In the wet loading bay of a urine analyzer, a plastic slide runs along this shaft and carries a long push bar. All sizes are from the left outer face of the bracket that holds the shaft.

- Bracket: two 1.5 mm cheeks, 105.5 mm over their outer faces, with 6.1 mm holes
- Slide: a 6.02 mm bore, 27.5 mm long, which covers 2.6 to 30.1 mm at one end of its stroke and 75.4 to 102.9 mm at the other
- The shaft must stay in place lengthwise, yet come out for service
- Worst load: a hand pushes the bar with 30 N, which twists the slide with 3.7 N m in the horizontal plane
- Urine splashes and wiping every day; a thin film of grease
- 500,000 strokes out and back
- 3,000 a year

The twist bends the shaft most with the slide at either end of its stroke. The cheeks answer it with 3.7 N m / 104 mm = 36 N each, which bends the shaft by 2.7 N m at the slide's inner edge. At 5.97 mm diameter that is about 130 MPa. A 5 mm rod would see 216 MPa, above the 200 MPa at which soft 316L stainless yields.

Stainless steel needs no coating, which the slide would wear off. The grade is 316L, whose molybdenum helps it to stand the splashes. 303, the usual grade for turned parts, would not: it has sulphur added for easy turning, and the salt in urine pits it. Pits would then wear the slide's bore. 316L is slower to turn, which matters little for two grooves and two chamfers. The rod is turned and then ground centreless over its whole length, leaving 0.05 mm of play in the slide's bore.

It is 110.5 mm long, 2.5 mm beyond each cheek. A groove 5 mm in diameter and 0.8 mm wide near each end takes a retaining clip, so the bracket needs no threads and the shaft slides out once a clip is off. The ends have 0.4 mm chamfers, which thread easily into the bore.

CAD program (FreeCAD, mm):

```python
"""Pusher shaft, of 316L stainless steel, along Z from its left end at Z = 0. The bracket's left outer face is at Z = 2.5; BRACKET_X gives both outer faces from the analyzer's left side."""

import FreeCAD as App
import Part
from FreeCAD import Vector

SHAFT_D = 5.97
GROOVE_D = 5
GROOVE_W = 0.8
BRACKET_X = (28, 133.5)


def turned(profile):
    """A profile of (radius, height) revolved about the Z axis."""
    points = [Vector(r, 0, h) for r, h in profile]
    section = Part.Face(Part.makePolygon(points + points[:1]))
    return section.revolve(Vector(0, 0, 0), Vector(0, 0, 1), 360)


def rod_profile(length, grooves):
    """A ground 6 mm rod from Z = 0, with chamfered ends and a groove from each given height."""
    r, c, points = SHAFT_D / 2, ROD_CHAMFER, []
    for z in grooves:
        points += [(r, z), (GROOVE_D / 2, z), (GROOVE_D / 2, z + GROOVE_W), (r, z + GROOVE_W)]
    return [(0, 0), (r - c, 0), (r, c), *points, (r, length - c), (r - c, length), (0, length)]


ROD_CHAMFER, ROD_END = 0.4, 1.6  # and the length beyond each groove
CLIP_PLAY = 0.1
PUSHER_SHAFT_L = BRACKET_X[1] - BRACKET_X[0] + 2 * (CLIP_PLAY + GROOVE_W + ROD_END)


def grooves(length):
    return ROD_END, length - ROD_END - GROOVE_W


shaft = turned(rod_profile(PUSHER_SHAFT_L, grooves(PUSHER_SHAFT_L)))

result = shaft
Part.show(result)
```
